Four solar cells, each 69 x 39.7 x 0.3 mm, must fold flat against a satellite's side for launch and swing out in orbit. This part carries and wires them. Four are needed a year.

Datum: the hinge pin's axis and middle; x outward, y along the pin, in mm.

- Hinge leaf under the root, x = 3.5 to 11.4, with 3.4 bosses 1.3 high at (8.5, ±9).
- Two wires, 0.8 thick, arrive along y = 0 in a sleeve 3.2 wide, to x = 7.5.
- Folded, it rests on two cones, 1.9 at the base, at (215.5, ±35), 2.0 off the body. A line ties it down at (227, 0). Two 5 mm pads, 2.2 high, glued under it at (110, ±38), keep it off the body's cells.
- An antenna plate begins at x = 232.5; its ears begin at x = 224, between y = ±30 and ±38.5. The inner corners between plate and ears are rounded to 2.
- The rails leave 83 of width.
- Outer limit: 4.9 off the body, also under 14 g rms launch vibration.
- Body screws with 4.7 heads, 1.4 high, lie at x = 5.75 and 165.75, y = ±38.

Cells need wiring, so a 1.6 mm FR4 circuit board serves as both structure and harness. Folded, it stands 2.0 + 1.6 + 0.3 = 3.9 mm off the body, with 1.0 mm to spare. Only the wires, soldered to its face by the root, reach 2.0 + 1.6 + 0.8 = 4.4 mm.

The board is 82.6 mm wide: the full 83 mm between the rails would leave nothing for a router's error of 0.1 to 0.2 mm. At x = 222.5 it narrows to a tongue 58 mm wide, which reaches between the antenna's ears to the tie line and ends at x = 231.5. Gaps there are 1 to 1.5 mm, and 0.6 mm at the tongue's corners, where the plate is rounded. The root corners are cut back to y = ±35.5, so the body screws stay open to a key.

Holes of 3.5 mm fit the leaf's bosses, and 2.0 mm holes fit the cones. Two lines, at x = 110 and 227, each take two 1 mm holes at y = ±5. An open slot, 3.2 mm wide, holds the sleeve. Each long edge also has a small notch for a middle body screw, from x = 163 to 168.5 and in to y = ±35.3, which clears the head by 0.35 mm or more. Without it the head would lie 0.6 mm below the board, a gap that launch vibration can close.

The vibration limit calls for the second line. Held down only at hinge and tip, 227 mm apart, 70 g of wing would have its first mode near 41 Hz and swing 3 to 5 mm, where 1.0 mm is free.

So the line at x = 110 pulls the board onto the pads. The wing's third cell, now from x = 97.4 to 137.1, would cover its holes, so the two outer cells must move 20 mm outward, to begin at x = 117.4 and 158.1. That leaves the line a gap from x = 96.4 to 117.4. The longest free span is then 117 mm, and its first mode near 41 x (227 / 117)² = 154 Hz. Swing falls with the frequency to the power 1.5, but a usual launch spectrum is stronger there, which adds a fifth: 3 to 5 mm x (41 / 154)^1.5 x 1.2 = 0.5 to 0.8 mm, within the 1.0 mm free. A shake test must still confirm it.

The second line needs cutters of its own on the body. The body panels' designer is asked for two on each panel at (110, 0), in a guard 10 wide, 11 long and 1.8 high, and for a gap of 13 mm in the body's cells to hold it.

CAD program (CadQuery, mm):

```python
"""Short wing. z = 0 is its face toward the hinge leaf, 1.6 from the pin's axis."""

import cadquery as cq

LENGTH = 340.5
PCB = 1.6
HINGE_Z = 336
WING_ROOT = 3.5
LEAF_SCREWS = [(8.5, -9), (8.5, 9)]
PILOT = 3.4
LEAD_SLOT = 3.2
LEAD_SLOT_END = 13
WING_WIDTH, ROOT_NOTCH, ROOT_HALF = 82.6, 10, 35.5  # the rails leave 83
SHORT_TIP = [(222.5, -41.3), (222.5, -29), (231.5, -29), (231.5, 29), (222.5, 29), (222.5, 41.3)]
SHORT_TIES = (110, 227)  # the first pulls the wing onto its pads
TIE_HOLE = 5
SHORT_REST = (215.5, 35)


def inside_corner(edge):
    """The sharp re-entrant corners, which a router or mill leaves round."""
    c = edge.Center()
    return WING_ROOT + 1 < c.x < SHORT_TIP[0][0] + 1 and abs(c.y) < WING_WIDTH / 2 - 1


middle = HINGE_Z - LENGTH / 2  # x of the body's middle screws, whose heads the notches clear
outline = [
    (WING_ROOT, ROOT_HALF),
    (WING_ROOT, -ROOT_HALF),
    (ROOT_NOTCH, -ROOT_HALF),
    (ROOT_NOTCH, -WING_WIDTH / 2),
    *SHORT_TIP,
    (ROOT_NOTCH, WING_WIDTH / 2),
    (ROOT_NOTCH, ROOT_HALF),
]

result = (
    cq.Workplane("XY")
    .polyline(outline)
    .close()
    .extrude(PCB)
    .pushPoints([(middle, side * WING_WIDTH / 2) for side in (-1, 1)])
    .rect(2 * 2.75, 2 * 6)
    .cutThruAll()
    .edges("|Z")
    .filter(inside_corner)
    .fillet(0.6)
    .pushPoints([(0, 0)])
    .slot2D(2 * LEAD_SLOT_END, LEAD_SLOT)
    .cutThruAll()
    .pushPoints(LEAF_SCREWS)
    .circle(PILOT / 2 + 0.05)
    .cutThruAll()
    .pushPoints([(tie, side * TIE_HOLE) for tie in SHORT_TIES for side in (-1, 1)])
    .circle(0.5)
    .cutThruAll()
    .pushPoints([(SHORT_REST[0], side * SHORT_REST[1]) for side in (-1, 1)])
    .circle(1)
    .cutThruAll()
)
```
